A vacuum lifter for stone slabs hangs from a crane by a portal. This part is the portal's top crossbar. Sizes are from the middle of its centreline.

1. Two legs, 60 mm wide and 40 mm deep, run down from it. Their centrelines meet the bar's 139.6 mm either side of the middle and splay outward by 3°.
2. An eye plate 314 mm long and 15 mm thick stands along its top, centred. The hook pulls up on it with 11.2 kN.
3. Two tilt cylinders push up on lugs at the bar's front, 5.1 kN each, 53 mm either side of the middle. Their pins lie 70 mm in front of the centreline and 74 mm below it.
4. Outdoor and wet shop use.
5. 300 a year.

The bar is bent by the hook and twisted by the cylinders, which push 70 mm in front of it: 10.2 kN x 70 mm is 0.71 kN m. A closed section takes both, so I use rectangular tube in S355, 60 mm high, 40 deep, with a 4 mm wall. It matches the legs' outline, so the mitred corners meet all round.

Without any help from the eye plate, the hook gives 5.6 kN x 140 mm and the cylinders 5.1 kN x 87 mm, together 1.23 kN m. On 10.7 cm³ that is 115 MPa.

The corners are 93°, so each end is sawn 43.5° from square. That leaves 336 mm along the top, enough for the 314 mm eye plate and its end welds, and 222 mm along the underside. Two saw cuts make the whole part; it is powder coated with the welded portal.

The model, in OpenSCAD:

```openscad
// Portal head.

$fn = 96;

POST_W = 60;
POST_D = 40;
POST_WALL = 4;
POST_R = 6;
SPLAY = 3;
HEAD_Z = 637;
HOUSING_X = 173;
MITRE = (90 - SPLAY) / 2;
HEAD_HALF = HOUSING_X - HEAD_Z * tan(SPLAY);

module rounded_rect(w, h, r) {
    offset(r = r)
        square([w - 2 * r, h - 2 * r], center = true);
}

module box_section(w, h, wall, r) {
    difference() {
        rounded_rect(w, h, r);
        rounded_rect(w - 2 * wall, h - 2 * wall, max(r - wall, 0));
    }
}

// A bar along X whose ends are cut at angle, longer at the top if the angle is positive.
module mitred_bar(half, angle) {
    run = POST_W * tan(angle);

    intersection() {
        rotate([90, 0, 90])
            linear_extrude(height = 2 * (half + POST_W), center = true)
                children();
        rotate([90, 0, 0])
            linear_extrude(height = 2 * POST_D, center = true)
                polygon([
                    [-half + run, -POST_W],
                    [half - run, -POST_W],
                    [half + run, POST_W],
                    [-half - run, POST_W]
                ]);
    }
}

mitred_bar(HEAD_HALF, MITRE)
    box_section(POST_D, POST_W, POST_WALL, POST_R);
```
